Every optical plug needs an identity mark that can be read with the plug in the hand.

- Content: part number, serial number and barcode, on at least 35 x 14 mm.
- Place: the flat top of a nickel-plated zinc cover, 18.35 wide. It is free from 8.2 to 54.7 mm behind the nose tip, where the screws' counterbores begin; ahead of 11.9 it is only 16.6 wide.
- The plug slides into a close metal cage, so nothing may stand above the cover's face. The cover is 0.8 thick here and can be sunk by up to 0.15 for the mark.
- Case temperature 0 to 70 °C.
- Serial numbers change with each piece; 200,000 a year.

Serial numbers differ on every plug, so a printed self-adhesive label is simpler than marking the casting. White polyester stands 70 °C, and it is die cut from sheet.

The size is 40 x 15.6. That exceeds the 35 x 14 needed, fits the 46.5 mm of free length, and leaves at least 0.5 mm at each long side for a little play and a recess edge.

Thickness is 0.1, so a recess of the same depth brings the label flush and leaves 0.7 of the cover's metal. The corners are rounded to 0.5, because a sharp corner lifts first when the plug slides along the cage.

The model, in FreeCAD:

```python
"""Label. The origin is the middle of its glued face, 31.5 behind the nose tip; x runs away from the nose, z to the printed face."""

import FreeCAD as App
import Part
from FreeCAD import Vector

LABEL_L = 40
LABEL_W = 15.6
LABEL_R = 0.5
LABEL_T = 0.1

label = Part.makeBox(LABEL_L, LABEL_W, LABEL_T, Vector(-LABEL_L / 2, -LABEL_W / 2, 0))
corners = [
    e for e in label.Edges
    if abs(e.Vertexes[0].Z - e.Vertexes[-1].Z) > LABEL_T / 2
]
result = label.makeFillet(LABEL_R, corners)

Part.show(result)
```
